A carriage slides along two round guides, and this piece sets where it comes to rest. The user shifts it by hand, without tools.

From the centre of the guide that carries it:
- Guide 16 in diameter, hardened.
- It slides within a beam cover: a channel 47 high, centred on the guide, with its back wall 25 outward. It is open inward, and its lips end 7 outward.
- The carriage's shock absorber strikes 22 inward and 41 below; its plunger is 10 across.
- About 10 kg arrives at 0.4 m/s with 217 N still pushing, and is stopped over 8 mm.
- It must not slip or turn on the guide, and must leave the guide unmarked.

600 are built each year, for oily moulding shops.

The stop sees (0.8 J + 217 N x 8 mm) / 8 mm = about 320 N, off to one side of the guide. It has to grip hard and resist turning.

I make it a slit clamp, milled from 6061 bar 20 mm thick and anodised. The bore is 16.03. A 3.2 mm slit runs from the inner edge through the bore and leaves a 6.5 mm hinge at the far side. An M8 hand lever stands 21 mm inward of the guide. From the slit's end it has 39 mm of leverage against the guide's 18, so 3 kN in the screw presses with about 6.5 kN. At a friction of 0.15 on both sides that holds nearly 2 kN, less what bending the hinge takes.

The body is 46 high, with 0.5 mm of play to the channel above, below and behind. The channel thus keeps it from turning. A 22 mm wide finger reaches down 51 mm to meet the absorber.

The part in CadQuery (millimetres):

```python
"""Rear stop. x runs along the guide, whose centre is at y = -85, z = 0; outward is -y, and z is up."""

import cadquery as cq

CLEAR = {3: 3.4, 4: 4.5, 5: 5.5, 6: 6.6, 8: 9, 10: 11}
LEAD = 0.5  # lead-in chamfer
BEAM_H = 52
BEAM_WALL = 2.5
BEAM_SEAT_Y = 110
CHANNEL_H = BEAM_H - 2 * BEAM_WALL
GUIDE_D = 16
GUIDE_Y = 85
STOP_X = (-213.5, -193.5)
LEVER_Y, SLIT, CLAMP_END_Y, CLAMP_HINGE_Y = -64, 3.2, -52, -103
KICK_BUFFER_Y, KICK_BUFFER_Z = -63, -41


def stepped_drill(*steps):
    """A stepped drill down from the origin. Each step is (diameter, depth); it ends in the drill's point."""
    points, top = [(0, 0)], 0
    for d, depth in steps:
        points += [(d / 2, -top), (d / 2, -depth)]
        top = depth
    points.append((0, -top - 0.18 * steps[-1][0]))
    return cq.Workplane("XZ").polyline(points).close().revolve(360, (0, 0, 0), (0, 1, 0))


def clamp_end():
    """The stop's outline: a slider in the beam cover, and a finger for the absorber."""
    h, y = CHANNEL_H / 2 - 0.5, 0.5 - BEAM_SEAT_Y
    return [
        (CLAMP_END_Y, h),
        (y, h),
        (y, -h),
        (KICK_BUFFER_Y - 11, -h),
        (KICK_BUFFER_Y - 11, KICK_BUFFER_Z - 10),
        (CLAMP_END_Y, KICK_BUFFER_Z - 10),
    ]


def clamp_slit(t):
    return (
        cq.Workplane("XY")
        .box(t, CLAMP_END_Y + 1 - CLAMP_HINGE_Y, SLIT, centered=(False, False, True))
        .edges("|X and <Y")
        .fillet(1.55)
        .translate((0, CLAMP_HINGE_Y, 0))
    )


def make_rear_stop():
    t, h = STOP_X[1] - STOP_X[0], CHANNEL_H / 2 - 0.5
    finger = cq.selectors.BoxSelector(
        (-1, KICK_BUFFER_Y - 12, KICK_BUFFER_Z - 11), (t + 1, CLAMP_END_Y + 1, 0)
    )
    stop = cq.Workplane("YZ").polyline(clamp_end()).close().extrude(t)
    stop = stop.edges("|X").edges(finger).fillet(6)
    stop = stop.edges("|X and (>Z or <Y)").fillet(2)

    # guide bore
    stop = stop.faces(">X").workplane(origin=(t, -GUIDE_Y, 0)).hole(GUIDE_D + 0.03)
    stop = (
        stop.faces(">X")
        .edges("%CIRCLE")
        .edges(cq.selectors.RadiusNthSelector(-1))
        .chamfer(LEAD)
    )

    stop = stop.cut(clamp_slit(t))

    # clamping screw
    screw = stepped_drill((CLEAR[8], h), (8, h + 20), (6.8, h + 24))
    return stop.cut(screw.translate((t / 2, LEVER_Y, h)))


result = make_rear_stop()
```
